This member links the fixed and the moving member of a basket slide. It travels 252 mm forward on the one and carries the other 252 mm further. Datums: x from the slide's back, y from its nose, z from the centre line, all closed.

- 4 mm balls: outer rows at x 6.85, z ±18.03; inner rows at x 8.85, z ±13.19.
- The fixed web's face is at x 1.2. The retainer beside it reaches x 2.6; its web lies at y 286 to 374 and travels 126 mm forward.
- A stop pin's 7 mm head, centred at y 10, stands up to x 2.55 and must stop this member.
- The inner member's tail tab, 14 mm wide, reaches down to x 5.4, with its front face at y 518.6. It must be stopped through a rubber block 30 mm long and 5 mm high.
- With the slide drawn, a key must reach screws in the fixed member at y 48 and 64.
- Rubber jaws start at y 514.6.
- A plastic nose piece snaps into this member's front end; its two 2.5 mm pegs enter the web at y 6.2, z ±8.

Loads are 30 N·m of bending and 410 N at the stops. 240,000 a year, damp kitchen.

Each side wall needs a groove outside for one row and a groove inside for the other, constant along the length. Roll forming does that in 1.2 mm S355 strip, then zinc plated. The web starts at x 3, which leaves 0.4 mm beside the retainer. Bending gives 30 N·m over roughly 430 mm³ at the first tongue's cut-out, about 70 MPa. The member is 512 mm long and ends 1.4 mm short of the jaws.

Both stops are cut from the web, so no plastic nose piece takes the blow. A tongue 12 mm wide is pressed out by 1.35 mm and overlaps the pin's head by 0.9 mm. Its tip at y 265.5 meets the head after exactly 252 mm. A tab 14 mm wide stands up the other way and backs the rubber, its rear face at y 236.6. A second tongue near the tail brings on a lagging retainer.

Tab and tongues are formed after the outer retainer is on; before that a tongue would block it. A 28 × 10 mm slot at y 308 comes over the screws when the slide is drawn.

The part in FreeCAD (millimetres):

```python
"""Middle member."""

import FreeCAD as App
import Part
from FreeCAD import Vector
from math import copysign, cos, pi, radians, tan

FRAME_YS = (56, 391)
SLIDE_L = 533
SLIDE_H = 42.5
T, CORNER_R = 1.2, 1  # strip of all three members
RACE_R = 2.02
RACE_ANGLE = 22
LIP = 2.6
MIDDLE_X, OUTER_ROW_X, INNER_ROW_X = 3, 6.85, 8.85
SLOPE = tan(radians(RACE_ANGLE))
APEX = (RACE_R + T / 2) / cos(radians(RACE_ANGLE))
OUTER_ROW_Z = SLIDE_H / 2 - T - RACE_R
INNER_ROW_Z = OUTER_ROW_Z - 2 * APEX + (INNER_ROW_X - OUTER_ROW_X) * SLOPE
STAGE, MIDDLE_L = 252, 512  # travel of each moving member on the one that carries it; length
TAB_R = 1.2
STRIKER_W = 14
KNUCKLE = T + TAB_R
NOSE_HOLE_Y = 10
ACCESS_L = 28
ACCESS_W = 10
PEG_HOLE_D = 3
MIDDLE_PEG_Z = 8
OUTER_STOP_L = 12
MIDDLE_STOP_L = 10
BUMPER_T = 12
BUMPER_Y = SLIDE_L - T - BUMPER_T
MIDDLE_TAIL = T + MIDDLE_L
PIN_HEAD_D, STOP_H = 7, 1.35  # the head and the tongues stand so far into the 1.8 between the webs
TONGUE_W, TONGUE_L, JOGGLE_ANGLE, CUT = 12, 8, 30, 1.5  # CUT: the slot punched round a tongue
JOGGLE_L = TONGUE_L + STOP_H * tan(radians(JOGGLE_ANGLE / 2))  # a tongue's flat length
BUFFER_L, BUFFER_T = 30, 5  # gives 8.5 mm at 410 N when a full basket runs out at 0.5 m/s
ANVIL_Y, ANVIL_H = BUMPER_Y - T - STAGE - BUFFER_L, T + BUFFER_T  # rear face and height of the buffer's tab
CAGE_L = 234
OUTER_CAGE_PLAY = 2
OUTER_CAGE_Y = OUTER_STOP_L + OUTER_CAGE_PLAY + STAGE / 2
MIDDLE_ACCESS_Y = FRAME_YS[0] + STAGE  # the slot lies over the front screws when the slide is drawn
TONGUE_YS = (NOSE_HOLE_Y + PIN_HEAD_D / 2 + STAGE,  # tips: the first meets the pin, the second brings on a retainer that lags
             OUTER_CAGE_Y + CAGE_L + OUTER_CAGE_PLAY + STAGE / 2)
MIDDLE_HOLES = [(T + MIDDLE_STOP_L / 2, s * MIDDLE_PEG_Z, PEG_HOLE_D) for s in (-1, 1)]


def both_halves(half):
    """Corners of a section that is symmetric about z = 0, from those of its upper half."""
    return [(x, -z) for x, z in reversed(half)] + half


def flank(x, row_x, row_z, side):
    """The point at x on the flank of a raceway above (side 1) or below (side -1) a row of balls."""
    return x, row_z + side * (APEX - abs(x - row_x) * SLOPE)


def member(*half):
    """Mid-line of a slide member: its corners, and the radius at each."""
    radii = [CORNER_R + T / 2] + [RACE_R + T / 2] * (len(half) - 2)
    return both_halves(list(half)), radii[::-1] + radii


OUTER_ROW, INNER_ROW = (OUTER_ROW_X, OUTER_ROW_Z), (INNER_ROW_X, INNER_ROW_Z)
MIDDLE = member(*(flank(x, *OUTER_ROW, -1) for x in (MIDDLE_X + T / 2, OUTER_ROW_X)),
                *(flank(x, *INNER_ROW, 1) for x in (INNER_ROW_X, INNER_ROW_X + LIP)))


def strip(corners, radii, thickness):
    """Section of bent sheet about its mid-line."""
    half = thickness / 2
    points = [Vector(x, y, 0) for x, y in corners]
    knots = []  # single points at the ends of the strip, three points for each arc
    # up the left side of the mid-line, then back down the other
    for path, bends in ((points, radii), (points[::-1], radii[::-1])):
        ways = [(b - a).normalize() for a, b in zip(path, path[1:])]
        normals = [Vector(-way.y, way.x, 0) for way in ways]
        knots.append((path[0] + normals[0] * half,))
        for i, (corner, radius) in enumerate(zip(path[1:-1], bends)):
            turn = copysign(1, ways[i].cross(ways[i + 1]).z)
            reach = radius * tan(ways[i].getAngle(ways[i + 1]) / 2)
            tangent = corner - ways[i] * reach
            centre = tangent + normals[i] * (turn * radius)
            first = tangent + normals[i] * half
            middle = centre + (corner - centre).normalize() * (radius - turn * half)
            last = corner + ways[i + 1] * reach + normals[i + 1] * half
            knots.append((first, middle, last))
        knots.append((path[-1] + normals[-1] * half,))
    edges = []
    for before, knot in zip(knots[-1:] + knots[:-1], knots):
        edges.append(Part.LineSegment(before[-1], knot[0]).toShape())
        if len(knot) == 3:
            edges.append(Part.Arc(*knot).toShape())
    return Part.Face(Part.Wire(edges))


def tongue(height):
    """Flat length of a tab."""
    return height - KNUCKLE + pi / 2 * (TAB_R + T / 2)


def tab(back, side, root, way, height):
    """Section of a tab on a member's web."""
    x, y = back + side * T / 2, root + way * (TAB_R + T / 2)
    return strip([(x, root - way), (x, y), (back + side * height, y)], [TAB_R + T / 2], T)


def joggle(tip):
    """Section of a tongue in the middle member's web; it is pressed out once the retainer is on."""
    x, root, run = MIDDLE_X + T / 2, tip + TONGUE_L, STOP_H / tan(radians(JOGGLE_ANGLE))
    return strip([(x, root + 1), (x, root - 1), (x - STOP_H, root - 1 - run), (x - STOP_H, tip)],
                 [CORNER_R + T / 2] * 2, T)


def across(section, width):
    """Solid of a section in the XY plane, width wide and centred on z = 0."""
    return section.translated(Vector(0, 0, -width / 2)).extrude(Vector(0, 0, width))


def slot(y, length, width):
    """Cutter for a round-ended slot along the web."""
    r, s = width / 2, length / 2 - width / 2
    a, b = Vector(MIDDLE_X, y - s, -r), Vector(MIDDLE_X, y + s, -r)
    c, d = Vector(MIDDLE_X, y + s, r), Vector(MIDDLE_X, y - s, r)
    outline = Part.Wire([Part.LineSegment(a, b).toShape(),
                         Part.Arc(b, Vector(MIDDLE_X, y + length / 2, 0), c).toShape(),
                         Part.LineSegment(c, d).toShape(),
                         Part.Arc(d, Vector(MIDDLE_X, y - length / 2, 0), a).toShape()])
    return Part.Face(outline).extrude(Vector(T, 0, 0))


MIDDLE_CUTS = [(ANVIL_Y - KNUCKLE, 1, STRIKER_W, tongue(ANVIL_H)),  # root, way, width, flat length
               *((tip + TONGUE_L, -1, TONGUE_W, JOGGLE_L) for tip in TONGUE_YS)]

profile = strip(*MIDDLE, T)
profile.rotate(Vector(0, 0, 0), Vector(1, 0, 0), 90)
profile.translate(Vector(0, MIDDLE_TAIL, 0))
part = profile.extrude(Vector(0, -MIDDLE_L, 0))

for y, z, d in MIDDLE_HOLES:
    part = part.cut(Part.makeCylinder(d / 2, T, Vector(MIDDLE_X, y, z), Vector(1, 0, 0)))
part = part.cut(slot(MIDDLE_ACCESS_Y, ACCESS_L, ACCESS_W))
for root, way, width, length in MIDDLE_CUTS:
    start = min(root, root + way * (length + CUT))
    part = part.cut(Part.makeBox(T, length + CUT, width + 2 * CUT,
                                 Vector(MIDDLE_X, start, -width / 2 - CUT)))

part = part.fuse(across(tab(MIDDLE_X, 1, ANVIL_Y - KNUCKLE, 1, ANVIL_H), STRIKER_W))
for tip in TONGUE_YS:
    part = part.fuse(across(joggle(tip), TONGUE_W))

result = part.removeSplitter()
Part.show(result)
```
